- Holds the front end of a magnet rotor on its shaft and passes the torque, up to 3.5 N m, at 3,000 rpm.
- Datum: the face against the rotor's core, measured forward.
- Core: 54 mm across, with alternate north and south poles that must not be bridged magnetically, to each other or to the shaft.
- Eight 4 mm rods on a 41 mm circle come out of the core by 3 mm and hold the poles.
- Shaft seat: 18 s6, drawn as 18.035 mm, full size only from 1.5 to 4.5 mm from the datum. A 20 mm collar stands 6 mm from the datum. A 3 x 3 x 6 key stands up to 10.2 mm from the axis, midway between two rods.
- Fixed parts: a bearing housing 4 mm from the datum, from radius 17.5 outward; a retaining ring 7 mm away.
- The finished rotor is balanced.
- Quantity: 6,000 a year.

Ordinary steel here would short the poles to each other and to the shaft, so the plate is stainless that carries no flux. Turned from bar, most of a 52 mm disc would become chips. Pressing and sintering gives the profile, rod holes and keyway in one stroke, and only the bores are reamed.

The disc is 3 mm thick, which matches the rods and leaves 1 mm to the bearing housing. A 26 mm hub runs on to the collar for a 6 mm long bore, of which 3 mm grips the seat. It fits inside the housing's 35 mm opening.

The bore is 18 H7, a press of 0.010 to 0.039 mm. The loosest has little to spare at 3.5 N m, so the key backs it: alone it would take 370 N on 3 x 1.1 mm of straight flank, about 110 MPa, which sintered stainless bears. The rod holes are 3.98 mm, so the rods press in too, and a countersink on the core side leads them. The keyway is 3.02 mm wide and clears the key's top by 0.2 mm. Balance holes can be drilled in the disc.

The part in build123d (millimetres):

```python
"""Rotor end plate."""

import math
from build123d import *

MOUTH = 0.3
POLES = 8
ROD_CIRCLE = 41
ROD_SEAT = 3.98
END_PLATE_D, END_PLATE_T, END_HUB_D, END_PLATE_LENGTH = 52, 3, 26, 6
END_PLATE_BORE = 18
KEYWAY_W = 3.02
KEYWAY_DEPTH = 1.4
KEYWAY_CORNER = 0.16


def polar(circle, degrees):
    return circle / 2 * math.cos(math.radians(degrees)), circle / 2 * math.sin(math.radians(degrees))


def pattern(circle, count, first=0):
    return [polar(circle, first + 360 * k / count) for k in range(count)]


ROD_HOLES = pattern(ROD_CIRCLE, POLES, 180 / POLES)


def outline(corners, plane=Plane.XY):
    """A sketch through corners; a third number rounds that corner."""
    with BuildSketch(plane) as sketch:
        with BuildLine():
            Polyline(*[c[:2] for c in corners], close=True)
        make_face()
        for x, y, radius in [c for c in corners if len(c) == 3]:
            fillet(sketch.vertices().sort_by_distance((x, y, 0))[0], radius)
    return sketch.sketch


def section(*corners):
    """Half of a round piece's section, as (radius, z)."""
    return outline(corners, Plane.XZ)


def end_plate_corners(bore):
    r = bore / 2
    return [(r + MOUTH, 0), (END_PLATE_D / 2, 0), (END_PLATE_D / 2, END_PLATE_T), (END_HUB_D / 2, END_PLATE_T), (END_HUB_D / 2, END_PLATE_LENGTH),
            (r + MOUTH, END_PLATE_LENGTH), (r, END_PLATE_LENGTH - MOUTH), (r, MOUTH)]


def keyway(bore):
    with BuildSketch() as way:
        Rectangle(bore / 2 + KEYWAY_DEPTH, KEYWAY_W, align=(Align.MIN, Align.CENTER))
        fillet(way.vertices().group_by(Axis.X)[-1], KEYWAY_CORNER)
    return way.sketch


def end_plate(bore):
    with BuildPart() as plate:
        revolve(section(*end_plate_corners(bore)), Axis.Z)
        with Locations(*[Location((x, y, 0), (180, 0, 0)) for x, y in ROD_HOLES]):
            CounterSinkHole(ROD_SEAT / 2, ROD_SEAT / 2 + MOUTH, counter_sink_angle=90)
    return plate.part


with BuildPart() as plate:
    add(end_plate(END_PLATE_BORE))
    extrude(keyway(END_PLATE_BORE), END_PLATE_LENGTH, mode=Mode.SUBTRACT)

result = plate.part
```
